The right-hand arm of a trailing mud brush swings on an 8 mm screw in a plastic bush of 12 mm outside diameter. Seen from that pivot, in the working position the arm points aft and 5 degrees down, and it must stop 14 degrees above and 16 below that. A fixed rubber buffer, 20 mm in diameter, stands 34 mm from the pivot, 17 degrees below the horizontal, to catch it; the brush falls with about 2.3 J, shared by two arms. The brush's crossbar lies 230 mm from the pivot, with bolts 20 and 43 mm inboard of the arm's outer face. A spring of 46 N, up to 58 N at the upper stop, hooks on 29 mm ahead of the pivot and 41 mm above it and pulls toward a post 91 mm aft at the same height; a setting with about 60% of its moment is also wanted. A lifting cord needs an eye. It works under muddy water, and 50 are made a year.

Spring, buffer and pivot act in one upright plane, so the arm is flat 4 mm sheet on edge with a tab folded inboard. Laser cutting gives every hole and slot without tooling, and 5052 folds well and stands water. The bend's inner radius is 5 mm.

The stops are the ends of a curved slot, 20.5 mm wide, round the buffer. Its middle lies 11 degrees below the arm's line, so the arm can pass under its spring, and the sheet bulges below to enclose it.

A horn 12 mm wide carries the spring. At 58 N, with 32 mm from hole to root, it bends with 58 x 32/96 = 19 MPa. Its holes are 50 and 36 mm from the pivot; the inner one gives the softer setting. Both are countersunk from each face so that the spring's loop does not bear on a sharp edge.

Behind the head the arm narrows from 36 to 20 mm. The cord's eye is 125 mm from the pivot.

CAD program (CadQuery, mm):

```python
"""Right brush arm, drawn flat: the origin is the pivot on the outer face, x runs along the arm, which points 5 degrees down at work, y is up and z inboard."""

from math import cos, radians, sin
import cadquery as cq

CLEAR = {2.9: 3.2, 3.5: 4, 4: 4.5, 4.2: 4.5, 5: 5.5, 6: 6.6}  # clearance holes by screw size
BRUSH_RANGE = (-16, 14)
ARM_L = 230
ARM_B = 20
ARM_HEAD_B = 36
ARM_TAB = 55
ARM_BOLTS = (20, 43)
STOP_R = 34
ARM_CORD_X = 125
ARM_T = 4
ARM_BEND_R = 5
BUFFER_D = 20
ARM_SLOT_B, ARM_SLOT_ANGLE, ARM_BELLY, ARM_BELLY_R = BUFFER_D + 0.5, -11, (30, -33), 15  # the slot lies low, so that the arm passes under its spring
HORN_HS, HORN_ANGLE, HORN_R, HORN_HOLE = (50, 36), 130, 6, 4
HORN_CHAMFER = 1
BUSH_D = 12


def polar(r, angle, origin=(0, 0)):
    return origin[0] + r * cos(radians(angle)), origin[1] + r * sin(radians(angle))


def stop_slot(t):
    """The curved slot whose ends are the stops."""
    swing = (BRUSH_RANGE[1] - BRUSH_RANGE[0]) / 2 - 0.3
    a0, a1 = ARM_SLOT_ANGLE - swing, ARM_SLOT_ANGLE + swing
    r = ARM_SLOT_B / 2
    return (
        cq.Workplane("XY")
        .moveTo(*polar(STOP_R + r, a0))
        .threePointArc(polar(STOP_R + r, ARM_SLOT_ANGLE), polar(STOP_R + r, a1))
        .threePointArc(polar(r, a1 + 90, polar(STOP_R, a1)), polar(STOP_R - r, a1))
        .threePointArc(polar(STOP_R - r, ARM_SLOT_ANGLE), polar(STOP_R - r, a0))
        .threePointArc(polar(r, a0 - 90, polar(STOP_R, a0)), polar(STOP_R + r, a0))
        .close()
        .extrude(t)
    )


def arm_plate(length, t):
    """The flat of a brush arm from its pivot, with the spring's horn and the curved slot whose ends are the stops."""
    half = [(0, ARM_HEAD_B / 2), (STOP_R + 12, ARM_HEAD_B / 2), (STOP_R + 50, ARM_B / 2), (length, ARM_B / 2)]
    edge = [ARM_BELLY, (0, -ARM_HEAD_B / 2), *half, *((x, -y) for x, y in half[:1:-1])]
    head = cq.Workplane("XY").circle(ARM_HEAD_B / 2).extrude(t)
    horn = (
        cq.Workplane("XY")
        .center(*polar(HORN_HS[0] / 2, HORN_ANGLE))
        .slot2D(HORN_HS[0] + 2 * HORN_R, 2 * HORN_R, HORN_ANGLE)
        .extrude(t)
    )
    bush = cq.Workplane("XY").circle(BUSH_D / 2).extrude(t)
    cord = cq.Workplane("XY").center(ARM_CORD_X, 0).circle(CLEAR[5] / 2).extrude(t)
    horn_holes = (
        cq.Workplane("XY")
        .pushPoints([polar(h, HORN_ANGLE) for h in HORN_HS])
        .circle(HORN_HOLE / 2)
        .extrude(t)
    )
    return (
        cq.Workplane("XY")
        .polyline(edge)
        .close()
        .extrude(t)
        .edges("|Z")
        .edges("<Y")
        .fillet(ARM_BELLY_R)
        .union(head)
        .union(horn)
        .cut(bush)
        .cut(stop_slot(t))
        .cut(cord)
        .cut(horn_holes)
        .edges(cq.selectors.RadiusNthSelector(0))
        .chamfer(HORN_CHAMFER)
    )


t = ARM_T
tab = (
    cq.Workplane("XZ")
    .moveTo(ARM_L - 3 * t, 0)
    .lineTo(ARM_L - t - ARM_BEND_R, 0)
    .tangentArcPoint((ARM_L, t + ARM_BEND_R), relative=False)
    .lineTo(ARM_L, ARM_TAB)
    .lineTo(ARM_L - t, ARM_TAB)
    .lineTo(ARM_L - t, t + ARM_BEND_R)
    .tangentArcPoint((ARM_L - t - ARM_BEND_R, t), relative=False)
    .lineTo(ARM_L - 3 * t, t)
    .close()
    .extrude(ARM_B / 2, both=True)
)
bolts = (
    cq.Workplane("YZ", origin=(ARM_L - t, 0, 0))
    .pushPoints([(0, z) for z in ARM_BOLTS])
    .circle(CLEAR[5] / 2)
    .extrude(t)
)

result = arm_plate(ARM_L - 3 * t, t).union(tab).cut(bolts)
```
